Four tubes carry the rotors of a farm drone, and each is held near the body's centre between two of these parts, one above and one below.

Datum: the tube's axis.
- Tube: 35 mm outside, 1 mm wall, aluminium.
- A flat deck lies 20 mm from the axis, above and below.
- M3 bolts run from deck to deck: one through the axis, four at ±12 mm along the tube and ±22.5 mm across.
- The tube brings 51 N m of upward bending and 86 N of lift at full thrust. It must not rock or turn.
- Tubes vary slightly in diameter and must still be gripped.
- Dew and fertiliser dust.
- 24,000 a year.

The shape needed is the same all along the tube, so an aluminium extrusion gives it, and each piece needs only a saw cut, five holes and anodising. That suits 24,000 a year.

The part is 40 mm long and 54 mm wide. It stops 0.5 mm short of the tube's mid-plane, so two facing parts leave a 1 mm gap and the bolts squeeze the tube before the parts meet.

If the bolt pairs, 24 mm apart, take all the bending, they see 51 / 0.024 = 2.1 kN, or about 1.1 kN a bolt. An M3 stainless bolt yields at about 2.2 kN.

Channels in both sides save weight. They leave 3.5 mm flanges at the deck and near the mid-plane for the outer bolts, and about 3 mm of web beside the tube. Over the tube there is 2.5 mm of metal.

The part in FreeCAD (millimetres):

```python
"""Saddle."""

import FreeCAD as App
import Part
from FreeCAD import Vector

M3_FREE = 3.4
ROOT_D = 35
DECK_Z = 20
SADDLE_L = 40
SADDLE_W = 54
SADDLE_GAP = 0.5
SADDLE_HOLES = [(0, 0)] + [(u, v) for u in (-12, 12) for v in (-22.5, 22.5)]


def rounded_bar(y0, y1, z0, z1, radius):
    """Bar along X over the saddle's length, with its long edges rounded."""
    bar = Part.makeBox(SADDLE_L, abs(y1 - y0), z1 - z0, Vector(-SADDLE_L / 2, min(y0, y1), z0))
    long_edges = [e for e in bar.Edges if abs(e.CenterOfMass.x) < 1e-6]
    return bar.makeFillet(radius, long_edges)


def half_round(d):
    """Upper half of a round bar along X over the saddle's length."""
    x, r = -SADDLE_L / 2, d / 2
    start, top, end = Vector(x, -r, 0), Vector(x, 0, r), Vector(x, r, 0)
    outline = Part.Wire([Part.Arc(start, top, end).toShape(), Part.makeLine(end, start)])
    return Part.Face(outline).extrude(Vector(SADDLE_L, 0, 0))


def holes(spots, d, z0, z1):
    return [Part.makeCylinder(d / 2, z1 - z0, Vector(x, y, z0)) for x, y in spots]


saddle = rounded_bar(-SADDLE_W / 2, SADDLE_W / 2, SADDLE_GAP, DECK_Z, 1)
saddle = saddle.cut(half_round(ROOT_D))
for side in (1, -1):
    saddle = saddle.cut(rounded_bar(side * 20, side * SADDLE_W, 4, DECK_Z - 3.5, 1))
for hole in holes(SADDLE_HOLES, M3_FREE, 0, DECK_Z):
    saddle = saddle.cut(hole)

result = saddle
Part.show(result)
```
